Each side of a painting robot's turret has a plastic cover over its motors, flushed with clean air at a few hundred pascals to keep solvent vapour out. Seal the cover's rim against the flat, painted steel cheek. The rim is a flat flange 20 mm wide that stops 6.1 mm from the cheek.

Its outer edge has five rounded corners; from the lower rear one, in millimetres, they lie at (0, 0), (545, 0), (670, 396), (615, 586) and (0, 586), with radii of 75, 55, 340, 90 and 195. The cover is thin and held by only four screws, so it can't press hard. It comes off for service, and the seal must stay behind. With two covers a robot, 100 seals a year are needed.

Four screws on a thin plastic cover can't squeeze rubber evenly, so the seal is soft closed-cell foam. It is 10 mm thick and is pressed to 6.1 mm, or 39 %. That takes up waves in the rim and the cheek with little force.

It is 10 mm wide and follows the rim's outer edge, so it stands on the outer half of the 20 mm flange. 

The ring is cut by laser from sheet in one piece. It has no joint to leak, and at 100 a year no cutting die is needed. Both faces are flat, so the same piece serves either side of the turret, turned over. It is glued to the cheek and stays there when the cover comes off.

The model, in CadQuery:

```python
"""Cover gasket.

X runs forward and Y up. The origin lies 280 mm ahead of the rim's lower rear corner and 504 mm below it.
"""

import cadquery as cq

COVER_RIM = [(-280, 504, 75), (265, 504, 55), (390, 900, 340), (335, 1090, 90), (-280, 1090, 195)]  # corners and their radii
GASKET_WIDTH, GASKET = 10, 10


gasket = cq.Workplane("XY").polyline([(x, y) for x, y, _ in COVER_RIM]).close().extrude(GASKET)
for x, y, r in COVER_RIM:
    corner = cq.selectors.NearestToPointSelector((x, y, GASKET / 2))
    gasket = gasket.edges("|Z").edges(corner).fillet(r)

gasket = gasket.faces("|Z").shell(-GASKET_WIDTH)

result = gasket
```
